- Lines one arc chamber of a 600 V, 60 A switch; three per switch, 4,500 a year.
- Heights are from the switch's back wall.
- Chamber: 31 mm wide, 22 mm long, floor at 5 mm, closed by a plate at 67 mm. It is dropped in from above.
- A 3 mm blade swings in the chamber's middle plane, entering from the front. Its tip stays 7.8 mm from the rear wall.
- It holds three steel arc plates, 24 mm wide, 19 mm deep, 1.5 mm thick, with undersides at 37, 42 and 47 mm.
- It also holds a rubber buffer, 24 mm wide and 3 mm thick, against the closing plate.
- A live strap, 14 x 3 mm, leaves through the rear with its top at 19 mm.
- Gas must leave to the rear, above 52 mm.

The chute touches the arc, so I want a thermoset that doesn't melt: BMC, compression moulded. If every groove and slot opens along the chamber's length, the mould needs no side cores.

That gives a shallow tray standing on end, 30.4 mm wide, 21.5 mm long and 61.8 mm high. Its back is 2.5 mm thick, which leaves the 19 mm depth the plates need. The side walls are 5 mm, with a 20.4 mm space between them for blade and arc.

Grooves 2 mm wide take the 1.5 mm plates, so these slide in from the front without fasteners. The top groove starts at 64.3 mm; with the closing plate at 67 mm, it pinches the 3 mm buffer by 0.3 mm.

Two vents, 14 x 3 mm, pierce the back at 54 and 59 mm. A slot 15 mm wide, open at the foot, clears the strap by 0.5 mm each side and above.

CAD program (OpenSCAD, mm):

```openscad
// Arc chute. Lies on its back; x runs up from the back wall. It vents to the rear above 52 mm, clear of the live strap.

$fn = 96;

SHEET = 1.5;
PLATE = 3;
DRAFT = 0.6;
LINE_DECK = 16;
BASE_FLOOR = 5;
CHUTE_X = [336, 357.5];
CHUTE_W = 30.4;
CHUTE_BACK = 2.5;
ARC_ZS = [37, 42, 47];
VENT_ZS = [54, 59];
RED_Z = 67;

eps = 0.01;

x0 = BASE_FLOOR;
x1 = RED_Z - 0.2;
half = CHUTE_W / 2;
deep = CHUTE_X[1] - CHUTE_X[0];

// A block over the ranges x and y at z0; its sides narrow toward z1.
module pad(x, y, z0, z1) {
    height = abs(z1 - z0);
    size = [x[1] - x[0], y[1] - y[0]];
    narrowing = 2 * height * tan(DRAFT);
    translate([(x[0] + x[1]) / 2, (y[0] + y[1]) / 2, z0])
        mirror([0, 0, z1 < z0 ? 1 : 0])
            linear_extrude(height = height,
                           scale = [1 - narrowing / size[0], 1 - narrowing / size[1]])
                square(size, center = true);
}

// A cutter that goes down from z0 to z1, with its draft carried on eps above z0.
module pocket(x, y, z0, z1) {
    grow = eps * tan(DRAFT);
    pad([x[0] - grow, x[1] + grow], [y[0] - grow, y[1] + grow], z0 + eps, z1);
}

module chute() {
    difference() {
        pad([x0, x1], [-half, half], 0, deep);

        // grooves
        for (z = ARC_ZS)
            pocket([z - 0.25, z + SHEET + 0.25], [-12.5, 12.5], deep, CHUTE_BACK);
        pocket([RED_Z - PLATE + 0.3, x1 + 1], [-12.5, 12.5], deep, CHUTE_BACK);
        pocket([x0 - 1, x1 + 1], [5 - half, half - 5], deep, CHUTE_BACK);

        // vents
        for (z = VENT_ZS)
            pocket([z, z + 3], [-7, 7], CHUTE_BACK, -eps);
        pocket([x0 - 1, LINE_DECK + PLATE + 0.5], [-7.5, 7.5], CHUTE_BACK, -eps);
    }
}

chute();
```
